- Joins the two long beams of a robot's floor track and carries the walk-on floor between them.
- Beams: inner faces 420 mm apart, 220 mm high. Heights count from their underside.
- Floor plates: underside at 60 mm. Two plates meet 42 mm to one side of this part's centre line, with a 2 mm gap, and both must rest on it.
- Room along the track: 150 mm.
- Loads: a fitter's foot, 1 kN at mid-span; up to 1.6 kN from the drive pushing the beams apart, 250 mm up.
- Dry hall, painted with the bed.
- 240 a year.

The part is a short beam and a spacer at once, so a stock hollow section suits it: S235, 120 x 60 x 4, sawn square to 420 mm and welded between the beams.

The 60 mm height puts its top at floor level with no packing. The width follows from the second floor plate, which starts 43 mm from the centre line. A 100 mm wide section reaches 50 mm, but its corners are rounded at 8 mm, so its flat top ends at 42 mm and misses that plate by 1 mm. At 120 mm the flat top reaches 52 mm and gives the plate 9 mm of support; it fits the 150 mm of room.

Stress is low. A foot at mid-span gives 1,000 x 420 / 4 = 105 Nm, which is about 3.9 MPa in this section. The 1.6 kN spreading force acts 220 mm above the section's middle and adds about 14 MPa, its direct pull included. The top wall has six M6 tapped holes.

The part in OpenSCAD (millimetres):

```openscad
// Cross member. z = 0 is its mid-height, 30 above the beams' underside.

$fn = 96;

eps = 0.01;

beam_w = 120;
beam_x = 270;
beam_in = beam_x - beam_w / 2;
cross_w = 120;  // wide enough for both floor plates to rest on the flat between its rounded corners
cross_h = 60;
cross_wall = 4;
cross_hole_d = 6;  // tapped M6
cross_holes = [[-136, -4], [136, -4], [-136, -24], [36, -24], [-153, 38], [12, 23]];  // from the middle of its length


module rounded_rectangle(w, h, r) {
    offset(r = r)
        square([w - 2 * r, h - 2 * r], center = true);
}


// Hollow section along x from 0 to length, w along y and h along z.
module box_tube(w, h, wall, length) {
    rotate([90, 0, 90])
        linear_extrude(length)
            difference() {
                rounded_rectangle(w, h, 2 * wall);
                rounded_rectangle(w - 2 * wall, h - 2 * wall, wall);
            }
}


difference() {
    box_tube(cross_w, cross_h, cross_wall, 2 * beam_in);

    // through the upper wall only
    for (p = cross_holes)
        translate([beam_in + p[0], p[1], cross_h / 2 - cross_wall - eps])
            cylinder(d = cross_hole_d, h = cross_wall + 2 * eps);
}
```
